The moving half of a hood hinge also has to stop the hood when it is fully open. Datum: pin axis, with the hood shut; "ahead" is toward the hood, along its sloping skin.

- Bolt to the skin, 15 mm below the axis, with two M4 screws from inside, 26 mm ahead and 18 mm apart, centred on a hinge 32 mm wide.
- Turn on a pin of 6 mm diameter and 16 mm length, in two flanged bushes 10 mm across with flanges 2 mm thick. The fixed knuckle fills the other 16 mm of the width.
- Stop after 54° on the fixed leaf, whose flat top is 9 mm below the axis and reaches 45 mm behind it. Its flush screws are 29 mm behind.
- Withstand 23.5 N m at the stop: half of a 100 N shove at a 470 mm lever.
- 400 a year.

The stop decides the shape. A heel reaches 24 mm from the pin and lands flat on the fixed leaf at 54°, short of its screws. Its face of 14 × 11.8 mm is centred 17 mm from the pin, where 23.5 N m makes 1,380 N, or about 8 MPa.

The same moment pries the foot off the skin about its front edge, 8 mm beyond the screws: 23.5/0.008 = 2.9 kN. The screws don't share this evenly: the middle of the arm is 1 mm from the line of one and 17 mm from that of the other, so I reckon the near screw with all 2.9 kN. On the 8.78 mm² of an M4 that is 335 MPa, against a yield of 450 MPa for stainless A2-70. M4 carries this, in threads through the full 6 mm of the foot, but the joint should be tested.

Knuckle, arm and heel are one profile 11.8 mm wide, which leaves 0.2 mm of end play beside the two flanges on the 16 mm pin. The foot keeps the full 32 mm, to spread the screws. I mill it on end from 6061-T6, which cuts the whole profile in line with the reamed 10 mm bush seat.

CAD program (FreeCAD, mm):

```python
"""Hood leaf, drawn with the hood shut. Its heel lands on the fixed leaf when the hood is fully open.

x runs ahead along the skin, y stands square to it and z runs along the pin. The skin lies at y = 0, and the pin's axis at x = 50, y = 15.
"""

import math
import FreeCAD as App
import Part
from FreeCAD import Vector

SIDES = (-1, 1)
OPEN = 54
HINGE_S = 50
HINGE_N = 15
HINGE_W = 32
KNUCKLE_R = 8
LEAF_T = 6
LEAF_PITCH = 18
HOOD_LEAF_S = (58, 84)
HOOD_SCREW_S = 76
HEEL = 24


def sin(angle):
    return math.sin(math.radians(angle))


def cos(angle):
    return math.cos(math.radians(angle))


def outline(*corners):
    """A closed outline through corners (u, v) or (u, v, radius), as a face."""
    points = [Vector(c[0], c[1], 0) for c in corners]
    edges = []
    start = end = None
    for i, c in enumerate(corners):
        p = points[i]
        enter = leave = p
        arc = None
        if len(c) > 2:
            r = c[2]
            back = (points[i - 1] - p).normalize()
            ahead = (points[(i + 1) % len(points)] - p).normalize()
            half = back.getAngle(ahead) / 2
            enter = p + back * (r / math.tan(half))
            leave = p + ahead * (r / math.tan(half))
            middle = p + (back + ahead).normalize() * (r / math.sin(half) - r)
            arc = Part.Arc(enter, middle, leave).toShape()
        if end is None:
            start = enter
        else:
            edges.append(Part.LineSegment(end, enter).toShape())
        if arc:
            edges.append(arc)
        end = leave
    edges.append(Part.LineSegment(end, start).toShape())
    return Part.Face(Part.Wire(edges))


drop, knuckle = HINGE_N - LEAF_T, HINGE_W / 2 - 4.2
heel = [(HINGE_S + u * cos(OPEN) + v * sin(OPEN), HINGE_N - u * sin(OPEN) + v * cos(OPEN)) for u, v in ((-HEEL, 0), (-HEEL, -drop), (-10, -drop))]

leaf = Part.makeBox(HOOD_LEAF_S[1] - HOOD_LEAF_S[0], LEAF_T, HINGE_W, Vector(HOOD_LEAF_S[0], 0, 0))
shape = outline((*heel[0], 2), (*heel[1], 0.5), heel[2], (HINGE_S - 3, LEAF_T + 1, 3), (HOOD_LEAF_S[0], LEAF_T + 1, 5), (HOOD_LEAF_S[0], 0), (HOOD_SCREW_S - 3, 0),
                (HOOD_SCREW_S - 3, LEAF_T), (HOOD_SCREW_S - 9, LEAF_T, 5), (HINGE_S + 4, HINGE_N + KNUCKLE_R + 3, 8))
shape.translate(Vector(0, 0, HINGE_W / 2 + 2.1))
part = leaf.fuse(shape.extrude(Vector(0, 0, knuckle))).removeSplitter()

holes = [Part.makeCylinder(10 / 2, knuckle, Vector(HINGE_S, HINGE_N, HINGE_W / 2 + 2.1))]
holes += [Part.makeCylinder(4 / 2, LEAF_T, Vector(HOOD_SCREW_S, 0, HINGE_W / 2 + s * LEAF_PITCH / 2), Vector(0, 1, 0)) for s in SIDES]

result = part.cut(holes)
Part.show(result)
```
